A gas cylinder that helps to lift a robot's arm pushes with up to 23 kN on a pin in a fork, and its eye swings on that pin through two needle bearings without inner rings, for a 25 mm journal. Measured inward from the fork's outer face, the near cheek has a 32 mm bore, the eye is 64 mm wide with its middle at 85 mm, and the far cheek has a 25 mm bore from 126.2 to 154 mm. The pin goes in from the outer face, where a cap with a hole for an M8 screw covers it, and it must also hold a loose bronze collar's end at 43.8 mm; 600 are needed a year.

The needles run straight on the pin, so it needs a hard surface over a tough core. It is turned from 16MnCr5, case-hardened to 60 HRC with a 1 mm case where they run, and ground.

Two diameters do two jobs. The 25 mm journal passes through eye and far cheek. The 32 mm head fills the near cheek, and its shoulder, 43.8 mm from the outer end, holds the collar. An M8 thread, 18 mm deep in the head, lets the cap's screw draw the pin against the cap, which fixes that shoulder's place. Journal and head are ground in one setting, since both bores are in line.

At 23 kN each cheek takes 11.5 kN. With the eye's load spread over its width and the cheeks bearing at their inner edges, the bending moment is about 290 N m, or 190 MPa in the 25 mm section. The pin is 150 mm long, which puts 23.8 mm of it in the far cheek.

CAD program (FreeCAD, mm):

```python
"""Balancer pin. It stands on its inner end, at z = 0; its head's end, at z = 150, lies in the fork's outer face."""

import FreeCAD as App
import Part
from FreeCAD import Vector

PLAY = 0.04
PITCH = {3: 0.5, 4: 0.7, 5: 0.8, 6: 1, 8: 1.25, 10: 1.5, 12: 1.75, 16: 2, 20: 2.5}
TAP_DRILL = {3: 2.5, 4: 3.3, 5: 4.2, 6: 5, 8: 6.8, 10: 8.5, 12: 10.2, 16: 14, 20: 17.5}
BALANCER_W = 145
BALANCER_PIN = 25
BALANCER_PIN_LONG = 150
PIN_HEAD = 32
BRACKET_W = (58, 230)
EYE_WIDE = 64
THRUST_FLANGE, THRUST_HUB, THRUST_PLAY = (48, 3), 6, 0.2
THRUST_HALF = EYE_WIDE / 2 + THRUST_PLAY + THRUST_FLANGE[1] + THRUST_HUB
PIN_HEAD_LONG = BRACKET_W[1] - BALANCER_W - THRUST_HALF
Z = Vector(0, 0, 1)


def tapped(point, into, size, deep):
    """The tool for a tapped hole and its pilot. Threads are plain."""
    pilot_depth = deep + 3 * PITCH[size]
    thread = Part.makeCylinder(size / 2, deep, point, into)
    pilot = Part.makeCylinder(TAP_DRILL[size] / 2, pilot_depth, point, into)
    return thread.fuse(pilot)


EDGE = 0.6  # chamfer on every outer corner

pin_r = (BALANCER_PIN - PLAY / 2) / 2
head_r = (PIN_HEAD - PLAY / 2) / 2
head_z = BALANCER_PIN_LONG - PIN_HEAD_LONG

# The (radius, z) line of the steps, with its chamfers
profile = [
    (0, 0),
    (pin_r - EDGE, 0),
    (pin_r, EDGE),
    (pin_r, head_z),
    (head_r - EDGE, head_z),
    (head_r, head_z + EDGE),
    (head_r, BALANCER_PIN_LONG - EDGE),
    (head_r - EDGE, BALANCER_PIN_LONG),
    (0, BALANCER_PIN_LONG),
    (0, 0),
]
face = Part.Face(Part.makePolygon([Vector(r, 0, z) for r, z in profile]))
pin = face.revolve(Vector(0, 0, 0), Z, 360)

result = pin.cut(tapped(Z * BALANCER_PIN_LONG, Z * -1, 8, 18))
Part.show(result)
```
